- Locks a plug in its port: a tooth stands out below, and sinks when the user draws a strip back.
- Datum, mm: y forward from the port's stop, z up from the plug's underside.
- Port's hole: tooth within 2.65 x 2.6, 0.65 high, holding face at y 2.55. It rides in from the front and holds 90 N.
- Floor: z 0 to 0.9, with an opening that clears the tooth by 0.1 all round. Upright guides at y 2.75 and 6.45; side walls 11.4 apart. Rest pads at z 1.6, outside x ±4.6.
- Strip: two prongs, x 1.8 to 4.4, top z 1.4, rising forward at 22° from y 4.4; travels 3.0 back.
- Ceiling z 7.55. Two springs, 1.8 across, 4.85 long when fitted, at x ±3.9, y 4.6.
- Wires pass above, x within ±1.65, down to z 5.7.
- 200,000 a year, indoors.

The latch only moves up and down, so it is a drafted block between guides, 11.2 x 3.4 mm at its foot. Die-cast zinc with copper and nickel plating gives tooth, slopes and spring pockets in one piece.

Its underside is sloped at 22° to match the prongs, but rests 0.2 mm above them. A 3.0 mm pull therefore lifts it 3.0 x tan 22° - 0.2 = 1.01 mm, and the tooth ends 0.36 mm inside the plug. The top leaves 1.2 mm to the ceiling for this.

The tooth is 2.6 mm wide at its square holding face and narrows to 1.2 toward the front, where a slope lets it ride in. At 90 N it shears at 90 / 4.8 mm² = 19 MPa and bears on the port at 53 MPa if its whole height bears.

Two towers hold the springs in 2.1 mm pockets. The 4.4 mm saddle between them stays over 1 mm below the wires at full lift.

The model, in FreeCAD:

```python
"""Latch."""

import FreeCAD as App
import Part
from FreeCAD import Vector
from math import radians, tan

body_w = 13.55
tooth_y, tooth_l, tooth_w, tooth_tip_w, tooth_h, tooth_land = 2.55, 2.55, 2.6, 1.2, 0.65, 1.0
tooth_corners = [(-tooth_w / 2, tooth_y), (tooth_w / 2, tooth_y), (tooth_tip_w / 2, tooth_y + tooth_l), (-tooth_tip_w / 2, tooth_y + tooth_l)]
edge_r = 0.3
draft_out, draft_block, draft_in = 0.5, 1.0, 1.5
sheet_slack = 0.25
floor_z = 0.9
ceiling_z = 7.55
ramp_angle = 22
ramp_y = 4.4
ramp_l = 4.6
idle_gap = 0.2
slider_t = 0.5
fork_w = 8.8
latch_y, latch_l, latch_w, latch_lift, saddle_w, saddle_z = 4.6, 3.4, 11.2, 1.2, 4.4, 3.4
spring_x = 3.9
spring_z = 2.7
spring_pocket_d = 2.1
slider_top = floor_z + slider_t
foot_z = slider_top + idle_gap


def prism(points, direction):
    """A closed polygon, extruded along a vector."""
    return Part.Face(Part.makePolygon(points + points[:1])).extrude(direction)


def across(*corners, width=2 * body_w):
    """A side-view polygon (y, z), extruded across the plug."""
    return prism([Vector(-width / 2, y, z) for y, z in corners], Vector(width, 0, 0))


def section(width, length, z):
    """A level rectangle around the middle of the latch."""
    x, y = width / 2, length / 2
    corners = [(-x, -y), (x, -y), (x, y), (-x, y), (-x, -y)]
    return Part.makePolygon([Vector(cx, latch_y + cy, z) for cx, cy in corners])


top_z = ceiling_z - latch_lift
grow = (top_z - foot_z) * tan(radians(draft_out))

# Two spring towers with a saddle for the wires; between its flat feet it is sloped for the ramps
latch = Part.makeLoft(
    [section(latch_w, latch_l, foot_z), section(latch_w + 2 * grow, latch_l + 2 * grow, top_z)],
    True,
    True,
)
upright_edges = [edge for edge in latch.Edges if edge.BoundBox.ZLength > 1]
latch = latch.makeFillet(edge_r, upright_edges)

saddle_floor_w = saddle_w - 2 * (top_z - saddle_z) * tan(radians(draft_in))
saddle = prism(
    [
        Vector(-saddle_floor_w / 2, latch_y - latch_l, saddle_z),
        Vector(saddle_floor_w / 2, latch_y - latch_l, saddle_z),
        Vector(saddle_w / 2, latch_y - latch_l, top_z),
        Vector(-saddle_w / 2, latch_y - latch_l, top_z),
    ],
    Vector(0, 2 * latch_l, 0),
)
latch = latch.cut(saddle)

pocket_depth = top_z - spring_z
pocket_floor_r = spring_pocket_d / 2 - pocket_depth * tan(radians(draft_block))
for x in (-spring_x, spring_x):
    latch = latch.cut(
        Part.makeCone(pocket_floor_r, spring_pocket_d / 2, pocket_depth, Vector(x, latch_y, spring_z), Vector(0, 0, 1))
    )

latch = latch.cut(
    across(
        (ramp_y, foot_z),
        (ramp_y + ramp_l, foot_z),
        (ramp_y + ramp_l, foot_z + ramp_l * tan(radians(ramp_angle))),
        width=fork_w + 2 * sheet_slack,
    )
)

# The tooth that enters the port's hole, with its lead-in
tooth = prism([Vector(x, y, -tooth_h) for x, y in tooth_corners], Vector(0, 0, saddle_z + tooth_h))
tooth = tooth.cut(across((tooth_y + tooth_land, -tooth_h), (tooth_y + tooth_l, -tooth_h), (tooth_y + tooth_l, 0)))

result = latch.fuse(tooth).removeSplitter()
Part.show(result)
```
